Lower shell of a toy robot's head; 100,000 a year. X and Y from the body's middle (Y rearward), Z up from the underside.

- Neck: tenon 5.8 x 6.0 mm, 5.5 high, at Y-6.5; 2.2 mm screw from above. Nodding takes about 60 mN m.
- Face plate: front, Y-21.5, 63 wide, Z-9.4 to 19.3; 2.7 mm pegs at X±26.7, Z-4; hooks at X±23.5, Z5.1 catch 1.6 behind.
- Solar panel's tray: 55.5 wide; when shut, its underside rests at Z15 just behind the face.
- Upper frame: seam at Z9.8, near the face Z4.6.
- Ear caps: 12 mm bore, axis Y5.6 Z9.8, shared with the frame.
- AAA cell: crosswise at Y19.3, contacts 9 mm wide and 50 apart, spring force 5 N. Fingers must reach it.
- Cell cover: M2 insert at Y8.8, top Z10.8; hooks 5 wide through the back at X±17, Z11.5.
- Board: underside Z6.7, screws X±22 Y0.6. Below it, at X11.6, a 2 mm lever travelling 4 mm; at X-11.6, a 5.9 x 4.5 mm socket.

So many neighbours meet here that one ABS moulding should locate them all. It is a tub with a 1.1 mm floor and sides of about 1.3 mm, open at the front for the face.

The nodding force enters at the neck. A socket with 1.3 mm walls takes the tenon, and the screw draws it against a 1.2 mm roof. Ribs 3.9 mm high spread the load from there across the floor to both sides.

The cell's 5 N would slowly bend free-standing posts. Each contact therefore leans on a post that a rib ties to the side wall. The bay is open in front for a fingertip, and two cradles keep the cell, which lies on the floor, from rolling.

Bosses take the board's screws and the M2 insert. Windows pass the switch lever, the motor's plug and the cover's hooks. Two upright wings at the front take the face's pegs and hooks, and the tray rests on their tops. The 3 mm peg holes face forward, so the mould needs a slide.

CAD program (CadQuery, mm):

```python
"""Head base."""

import math
import cadquery as cq

WALL = 1.2
THIN = 1.1  # flat skins and webs
SKIN = 1  # of small pieces, where the melt has not far to run
DEEP_WALL = 1.4  # at the root of walls that the draft thins
DRAFT = 1
RIB_DRAFT = 0.5  # deep ribs, bores and cores
LEAD = 0.3  # lead-in of pegs and bores
GAP = 0.1  # between pieces that only pass each other
PLAY = 0.2  # on the diameter of what turns
GRIP = 0.08  # on the diameter of what is plugged
SLIP = 0.1  # on the diameter of what only locates
SCREW_L = 6.5
PILOT, SCREW_HOLE, SCREW_BOSS = 1.8, 2.4, 4.4
NECK_PIVOT = (-6.5, 32)
NECK_W = 5.8
NECK_DEPTH = 6
HEAD_HALF = 31.5
HEAD_TOP = 19.3
CHIN = -9.4
HEAD_FRONT, CHIN_Y, THROAT_Y, NAPE_Y, HEAD_BACK = -21.5, -19.3, -11.5, 26, 37
SEAM, LOW_SEAM, SEAM_STEP = 9.8, 4.6, (-17.8, -12.7)
REAR_SEAM = 13.5
LEAN = (HEAD_BACK - NAPE_Y) / HEAD_TOP
HEAD_IN = HEAD_HALF - WALL
WING_X, WING_T = 23.5, 1.4
FACE_PEGS = [(-26.7, -4), (26.7, -4)]
FACE_PEG = 3
EAR_Y = 5.6
EAR_R = 7.3
EAR_NECK = 3
EAR_SEAT = 6
EAR_L = 8.5
PANEL_T = 2.7
PAD_T = 0.5
TRAY_FOOT = HEAD_TOP - PANEL_T - PAD_T - THIN
CELL_D = 10.3
CELL_ROOM = 10.7
CELL_Y = 19.3
CELL_Z = THIN + CELL_D / 2
BAY_HALF, BAY_TOP, BAY_FRONT = 25, 11.8, 13.3
CONTACT_T = 0.4
CONTACT_W = 9
CONTACT_H = 9
COVER_SCREW = (0, 8.8)
COVER_LUG_T = 1.6
INSERT_D, INSERT_L, INSERT_BOSS, RETAINER = 3, 4, 6.2, (1.92, 4.5, 0.5)  # M2; the nylon washer's bore grips the screw's thread
COVER_TOE_X, COVER_TOE_W, COVER_TOE_TOP = 17, 5, 11.5
TENON_L, FLOOR_RIB = 5.5, 5
BOARD_T = 1
BOARD_Z = TENON_L + WALL
BOARD_ROW = 0.6  # of its screws, the switch and the motor's socket
BOARD_SCREWS = [(-22, BOARD_ROW), (22, BOARD_ROW)]
SWITCH_AT, SOCKET_AT = (11.6, BOARD_ROW), (-11.6, BOARD_ROW)
SWITCH_TRAVEL = 4
LEVER = (2, 2, 4)
SOCKET_SIZE = (5.9, 4.5, 6)


def blocks(x0, x1, y0, y1, z0, z1, angle=RIB_DRAFT):
    """A block on each side of the head, narrowing upwards by the draft."""
    x, y = (x0 + x1) / 2, (y0 + y1) / 2
    return (
        cq.Workplane("XY", origin=(0, 0, z0))
        .pushPoints([(-x, y), (x, y)])
        .rect(abs(x1 - x0), abs(y1 - y0))
        .extrude(z1 - z0, taper=angle)
    )


def rounds(spots, d, z0, z1, angle=0):
    """A round boss or hole at each spot, d across at z0."""
    height = abs(z1 - z0)
    start, way = cq.Vector(0, 0, 0), cq.Vector(0, 0, z1 - z0)
    if angle:
        end = d / 2 - height * math.tan(math.radians(angle))
        solid = cq.Solid.makeCone(d / 2, end, height, start, way)
    else:
        solid = cq.Solid.makeCylinder(d / 2, height, start, way)
    placed = [solid.moved(cq.Location(cq.Vector(x, y, z0))) for x, y in spots]
    return cq.Workplane("XY").newObject(placed)


def nape(z, inset=0):
    """The leaning back of the head at height z, or a face that far inside it."""
    return (NAPE_Y + LEAN * z - inset * math.hypot(1, LEAN), z)


SEAM_LINE = [(SEAM_STEP[1], SEAM), (SEAM_STEP[0], LOW_SEAM)]


def tub(inset, top):
    """The side view of the head's underside, that far inside its skin and open at the front."""
    shift = inset * math.tan(math.atan2(-CHIN, THROAT_Y - CHIN_Y) / 2)
    return [
        (HEAD_FRONT - inset, CHIN + inset),
        (CHIN_Y - shift, CHIN + inset),
        (THROAT_Y - shift, inset),
        nape(inset, inset),
        nape(top, inset),
        (HEAD_FRONT - inset, top),
    ]


def across(points, half, widest, angle=RIB_DRAFT):
    """A side view (y, z) carried across the head; its two flanks are drafted from the height where it is widest."""
    low, high = min(z for _, z in points), max(z for _, z in points)
    lean = math.tan(math.radians(angle))
    flank = [(half - abs(z - widest) * lean, z) for z in sorted({low - 1, widest, high + 1})]
    front = (
        cq.Workplane("XZ")
        .polyline([*flank, *[(-x, z) for x, z in reversed(flank)]])
        .close()
        .extrude(3 * HEAD_BACK, both=True)
    )
    return cq.Workplane("YZ").polyline(points).close().extrude(half + 1, both=True).intersect(front)


EAR_END = HEAD_HALF + EAR_L - WALL  # the floor of the cap
EAR_DISC = EAR_END - THIN - 2 * PLAY  # the frame's end disc lies beyond this


def half_ears():
    """Half of each ear's spigot, below the seam."""
    end = EAR_DISC - GAP
    return (
        cq.Workplane(cq.Plane(origin=(0, EAR_Y, SEAM), xDir=(1, 0, 0), normal=(0, 0, -1)))
        .polyline([
            (HEAD_HALF - 0.5, 0),
            (HEAD_HALF - 0.5, EAR_R),
            (HEAD_HALF + EAR_NECK, EAR_R),
            (HEAD_HALF + EAR_NECK, EAR_SEAT),
            (end - PLAY, EAR_SEAT),
            (end, 0),
            (end - THIN, 0),
            (end - THIN - PLAY, EAR_SEAT - THIN),
            (HEAD_HALF + PLAY, EAR_SEAT - THIN),
            (HEAD_HALF, 0),
        ])
        .close()
        .revolve(180, (0, 0, 0), (1, 0, 0))
        .mirror("YZ", union=True)
    )


COVER_SEAT = BAY_TOP + THIN - COVER_LUG_T - RETAINER[2]  # the top of the cover's boss
TOE_WINDOW_Y, TOE_WINDOW_TOP = nape(COVER_TOE_TOP, THIN)[0], COVER_TOE_TOP + SLIP
TOE_WINDOW_FOOT = (TOE_WINDOW_Y - GAP - NAPE_Y) / LEAN

neck = (0, NECK_PIVOT[0])
lip = BAY_HALF - 1.1
floor = WALL / 2

base = (
    across([*tub(0, SEAM)[:-1], *SEAM_LINE, (HEAD_FRONT, LOW_SEAM)], HEAD_HALF, SEAM)
    .union(across([nape(SEAM - 1), nape(REAR_SEAM - GAP), nape(REAR_SEAM - GAP, THIN), nape(SEAM - 1, THIN)], HEAD_IN - GAP, SEAM, 3))
    .cut(across(tub(THIN, HEAD_TOP), HEAD_IN, HEAD_TOP))
    .union(half_ears())
)

# what stands inside the tub
# wings: they carry the face and the panel tray
inside = blocks(WING_X, HEAD_IN + GAP, HEAD_FRONT - 1, HEAD_FRONT + WING_T + PLAY, CHIN, TRAY_FOOT)

# cell bay, open at the front for a finger: lips hold each contact against a post
for way, far in ((-1, BAY_FRONT), (1, NAPE_Y + 1)):
    inside = inside.union(blocks(lip, BAY_HALF + 0.02, CELL_Y + way * 3.4, far, floor, BAY_TOP))
    inside = inside.union(blocks(lip, BAY_HALF + 1.4, CELL_Y + way * CONTACT_W / 2, far, floor, BAY_TOP))
inside = inside.union(rounds([COVER_SCREW], INSERT_BOSS, floor, COVER_SEAT, RIB_DRAFT))

# a rib carries the spring's push from each post into the side wall
post = BAY_HALF + CONTACT_T
rib_top = floor + CONTACT_H - 0.8
inside = inside.union(blocks(post - 0.02, post + DEEP_WALL, CELL_Y - 2, CELL_Y + 2, floor, rib_top))
inside = inside.union(blocks(post + DEEP_WALL / 2, HEAD_IN + GAP, CELL_Y - SKIN / 2, CELL_Y + SKIN / 2, floor, rib_top))

# cradles
inside = inside.union(blocks(11 - THIN / 2, 11 + THIN / 2, BAY_FRONT - 0.5, HEAD_BACK, floor, CELL_Z - 0.5))
inside = inside.cut(cq.Workplane("YZ", origin=(0, CELL_Y, CELL_Z)).circle(CELL_ROOM / 2).extrude(13, both=True))

# socket for the neck
socket = cq.Sketch().rect(NECK_W + 2 * DEEP_WALL, NECK_DEPTH + 2 * DEEP_WALL).vertices().fillet(1)
inside = inside.union(
    cq.Workplane("XY", origin=(*neck, floor)).placeSketch(socket).extrude(TENON_L + WALL / 2, taper=DRAFT)
)

# ribs carry the head's weight to the socket
inside = inside.union(
    cq.Workplane("XY", origin=(*neck, floor))
    .rect(2 * HEAD_IN + WALL / 2, WALL)
    .extrude(FLOOR_RIB - floor, taper=RIB_DRAFT)
)
inside = inside.union(blocks(2.6 - WALL / 2, 2.6 + WALL / 2, neck[1], COVER_SCREW[1], floor, FLOOR_RIB))
inside = inside.union(rounds(BOARD_SCREWS, SCREW_BOSS + PLAY, floor, BOARD_Z, DRAFT))

skin = tub(WALL / 2, HEAD_TOP)
inside = inside.intersect(
    across([(HEAD_FRONT, CHIN + WALL / 2), *skin[1:-1], (HEAD_FRONT, HEAD_TOP)], HEAD_HALF, SEAM)
)
base = base.union(inside)

# a screw draws the neck's tenon against the socket's roof
spread = 2 * TENON_L * math.tan(math.radians(RIB_DRAFT))
base = base.cut(
    cq.Workplane("XY", origin=(*neck, 0))
    .rect(NECK_W + SLIP + spread, NECK_DEPTH + SLIP + spread)
    .extrude(TENON_L, taper=RIB_DRAFT)
)
base = base.cut(rounds([neck], SCREW_HOLE, TENON_L, TENON_L + WALL))

# windows for the switch lever and the motor plug
for spot, width, depth in (
    (SWITCH_AT, LEVER[0] + SWITCH_TRAVEL + 1, LEVER[1] + 1),
    (SOCKET_AT, SOCKET_SIZE[0] + 1, SOCKET_SIZE[1] + 1),
):
    base = base.cut(
        cq.Workplane("XY", origin=(*spot, 0)).rect(width, depth).extrude(WALL).edges("|Z").fillet(0.5)
    )

base = (
    base
    .cut(rounds(BOARD_SCREWS, PILOT, BOARD_Z, BOARD_Z + BOARD_T - SCREW_L - 0.6, RIB_DRAFT))
    .cut(rounds([COVER_SCREW], INSERT_D - GRIP, COVER_SEAT, COVER_SEAT - INSERT_L))
    .cut(rounds([COVER_SCREW], INSERT_D - 0.4, COVER_SEAT - INSERT_L, THIN + 0.5, RIB_DRAFT))
    .cut(rounds([COVER_SCREW], INSERT_D - GRIP + 2 * LEAD, COVER_SEAT, COVER_SEAT - LEAD, 45))
)

# windows in the back for the cell cover's toes
toe_z = (TOE_WINDOW_FOOT + TOE_WINDOW_TOP) / 2
base = base.cut(
    cq.Workplane("XZ", origin=(0, NAPE_Y + 2, 0))
    .pushPoints([(-COVER_TOE_X, toe_z), (COVER_TOE_X, toe_z)])
    .rect(COVER_TOE_W + 2 * PLAY, TOE_WINDOW_TOP - TOE_WINDOW_FOOT)
    .extrude(NAPE_Y - HEAD_BACK)
)
base = base.cut(
    cq.Workplane("XZ", origin=(0, HEAD_FRONT, 0))
    .pushPoints(FACE_PEGS)
    .circle(FACE_PEG / 2)
    .extrude(-WING_T - 0.5)
)

result = base
```
